A switch plug is pushed onto a live busway duct, and its earth must connect before its contact fingers do. A spring on each side of the plug makes that connection; 3,000 a year are needed.

- The spring hangs from the underside of a steel rail on one 6 mm rivet. The rivet's axis is the datum, with depths from that underside.
- The duct's side is 49.4 mm from the rivet, give or take 0.4 mm. In the final position its rim spans from above the underside to 14 mm deep.
- Between them, 47.5 to 49 mm from the rivet, stands the rail's skirt. It has a window 20 mm wide, 5 to 35 mm deep.
- The fingers reach 34.5 mm deep. Touch the rim before they are 9 mm into the duct.
- Keep pressing on the rim once the plug is home, and don't catch on it going on.
- The spring must not turn on its rivet.
- Indoors, repeated fitting.

Contact must come early, slide on easily and then last. Phosphor bronze does this in one piece, since it conducts and stays springy. Tin plating keeps the surface good for contact. The strip is 1 mm thick and 18 mm wide, laser cut and bent with 2 mm inside radii.

From the rivet a long flat arm runs under the rail, then slopes down through the window to an upright shoe. The shoe's face stands 50.5 mm from the rivet, so the duct pushes it back by 1.1 mm. With the duct 0.4 mm off centre, 0.7 mm of that is left on the looser side.

Below the shoe, a 10 mm lead-in leans away from the duct at 20 degrees. It meets the rim about 27 mm deep, when the fingers are some 7 mm in. This order is still to be tested on a duct.

The window leaves 1 mm each side of the strip, so its edges stop the spring turning and one rivet is enough.

The model, in build123d:

```python
"""Earth spring."""

from math import cos, radians, sin
from build123d import *

STRIP = 1.2
EARTH_T = 1
EARTH_HOLE = 6.1
RAIL_GAP = 104
RAIL_EDGE = 110
FLANGE_Y = 101
EARTH_W = 18


def polar(r, angle):
    """A point at an angle clockwise from the sketch's up."""
    return r * sin(radians(angle)), r * cos(radians(angle))


def outline(*corners):
    """A polygon of (x, y) and rounded (x, y, radius) corners."""
    with BuildSketch() as s:
        Polygon(*[c[:2] for c in corners], align=None)
        for x, y, r in (c for c in corners if len(c) == 3):
            fillet(s.vertices().sort_by_distance((x, y, 0))[0], r)
    return s.sketch


def bent(t, *points, r=0):
    """The section of bent sheet about its middle line."""
    r = r or (2 * t if t <= STRIP else t)
    ways = [(Vector(b) - Vector(a)).normalized() for a, b in zip(points, points[1:])]
    sides = {1: [], -1: []}
    for point, a, b in zip(points, ways[:1] + ways, ways + ways[-1:]):
        mitre, turn = Vector(0, 0, 1).cross(a + b) * (t / 2 / (1 + a.dot(b))), a.cross(b).Z
        for side, corners in sides.items():
            x, y, _ = Vector(point) + mitre * side
            corners.append((x, y, r if turn * side > 0 else r + t) if abs(turn) > 1e-6 else (x, y))
    return outline(*sides[-1], *sides[1][::-1])


m, shoe = -EARTH_T / 2, RAIL_GAP / 2 - 1 - FLANGE_Y
toe = Vector(shoe, -24)
with BuildPart() as p:
    with BuildSketch(Plane.YZ):
        add(bent(EARTH_T, (RAIL_EDGE - FLANGE_Y, m), (shoe + 10, m), (shoe, -8.5), toe, toe + Vector(polar(10, 160))))
    extrude(amount=EARTH_W / 2, both=True)
    Hole(EARTH_HOLE / 2)

result = p.part
```
